Closes the lower end of an air cylinder whose open face is also a mounting face. Heights are from that face.

- Bore: 42 mm up to 4.2 mm, then a 30° cone to 41.3 mm.
- A 42 mm retaining ring, 1.75 mm thick, holds the cap from below. It lies in a groove from 1.75 to 3.6 mm, and its lugs reach 5.9 mm inward.
- Air enters the bore at 9 mm through a 2 mm hole, which must stay open.
- The piston comes down to 8.2 mm and must not touch.
- Pressure: 8 bar, sealed by an O-ring 38 × 1.5.
- The cap must go in by hand and always leave room for the ring to snap home. Nothing may pass the mounting face.
- 1,000 a year; 5 to 60 °C.

At 8 bar the cap pushes on its ring with 0.8 × 1,340 mm² = 1.07 kN. Treated as a plain disc 4.3 mm thick it bends to about 23 MPa, so aluminium is ample. It is turned from 6061-T6, with rim and O-ring groove in one chucking, and anodised.

In place its disc reaches from 3.5 to 7.8 mm, below both the piston and the air hole. A flange only 0.4 mm thick, with a cone above it, lets the cap sink a little too far on the way in. That frees the ring's groove, and the first air pushes the cap back against the ring.

The O-ring groove is 38.9 mm. The fitted ring then measures 41.9 mm, so it slides through the 42 mm bore past the ring groove and is squeezed only in the throat.

A 26 mm boss thickens the middle. It clears the ring's lugs and ends 1 mm inside the mounting face.

The model, in CadQuery:

```python
"""Base cap. The face that bears on the retaining ring is z = 0; the cone above the flange stops the cap on its way in."""

from math import radians, tan
import cadquery as cq

EDGE = 0.3                      # broken edges and small lead-ins
RING_LEAD = 30
THROAT_D = 41.3
CAP_SEAT_D = 42
RING_GROOVE_W = 2                               # for the O-ring, 1.5 thick
CAP_D, CAP_T, CAP_BOSS_D, CAP_BOSS_H = THROAT_D - 0.1, 4.3, 26, 2.5
CAP_FLANGE_D, CAP_FLANGE_T = CAP_SEAT_D - 0.1, 0.4                      # lets the cap sink clear of the ring's groove
CAP_GROOVE_D = 38.9
CAP_RING_Z = 2.5


def cone_length(wide, narrow, angle):
    return (wide - narrow) / 2 / tan(radians(angle))


CAP_CONE_L = cone_length(CAP_SEAT_D, THROAT_D, RING_LEAD)


def section(*points):
    """Half the section of a round piece, from (diameter, z) corners."""
    return cq.Workplane("XZ").polyline([(d / 2, z) for d, z in points]).close()


def groove(body, root, middle, width):
    """Cuts an outside groove round the z axis."""
    low, high = middle - width / 2, middle + width / 2
    ring = section((root, low), (2 * root, low), (2 * root, high), (root, high))
    return body.cut(ring.revolve(360, (0, 0, 0), (0, 1, 0)))


cap = section(
    (0, -CAP_BOSS_H), (CAP_BOSS_D - 2 * EDGE, -CAP_BOSS_H), (CAP_BOSS_D, EDGE - CAP_BOSS_H), (CAP_BOSS_D, 0),
    (CAP_FLANGE_D, 0), (CAP_FLANGE_D, CAP_FLANGE_T), (CAP_D, CAP_FLANGE_T + CAP_CONE_L),
    (CAP_D, CAP_T - EDGE), (CAP_D - 2 * EDGE, CAP_T), (0, CAP_T),
).revolve(360, (0, 0, 0), (0, 1, 0))
cap = groove(cap, CAP_GROOVE_D, CAP_RING_Z, RING_GROOVE_W)

result = cap
```
